Ten of these a year lift the radio aerials of a rescue robot clear of its mast bar. Each post stands glued in a foot with a 19 mm socket, 12 mm deep, and carries a collar with the same socket. The collar's lower face must sit 36 mm above the foot. Above that face, collar and aerial rise another 164 mm. A 1.8 mm coaxial lead comes up through a 13 mm hole in the foot and has to reach the aerial's base. Allow for a 50 N knock at the aerial's tip, in rain and dust.

The post must be a tube, because the aerial's lead runs up inside it. I turn it from 6061 bar: 36 mm free length plus two 12 mm ends makes 60 mm.

The outside is 18.9 mm, which leaves 0.1 mm in each socket for glue. The bore is 13 mm, to match the foot, so the lead finds no step to catch on.

A 50 N knock acts 200 mm above the foot's top, so the bending moment is 10 N m. This tube has a section modulus of about 514 mm³, and the stress is 19 MPa, far below 6061's yield. A thinner wall would do, but the two bores should be flush.

Half-millimetre chamfers at both ends let it enter the sockets without scraping the glue off, and take the sharp edge away from the lead.

CAD program (FreeCAD, mm):

```python
"""Aerial post."""

import FreeCAD as App
import Part
from FreeCAD import Vector

LEAD = 0.5
BOND = 0.1  # play of a round seat that is glued
AERIAL_POST = (19, 13, 36)
AERIAL_SOCKET = 12


def section(*corners):
    """Half the section of a turned piece. A corner is (radius, z), or (radius, z, chamfer)."""
    points = []
    for i, (r, z, *size) in enumerate(corners):
        corner = Vector(r, 0, z)
        if not size:
            points.append(corner)
            continue
        for other in (corners[i - 1], corners[(i + 1) % len(corners)]):
            direction = Vector(other[0], 0, other[1]) - corner
            direction.normalize()
            points.append(corner + direction * size[0])
    return Part.Face(Part.makePolygon(points + points[:1]))


def bush_section(bore, outside, length, edge=LEAD):
    return section((bore / 2, 0, edge), (outside / 2, 0, edge), (outside / 2, length, edge), (bore / 2, length, edge))


def aerial_post_section():
    return bush_section(AERIAL_POST[1], AERIAL_POST[0] - BOND, AERIAL_POST[2] + 2 * AERIAL_SOCKET)


result = aerial_post_section().revolve(Vector(0, 0, 0), Vector(0, 0, 1), 360)
Part.show(result)
```
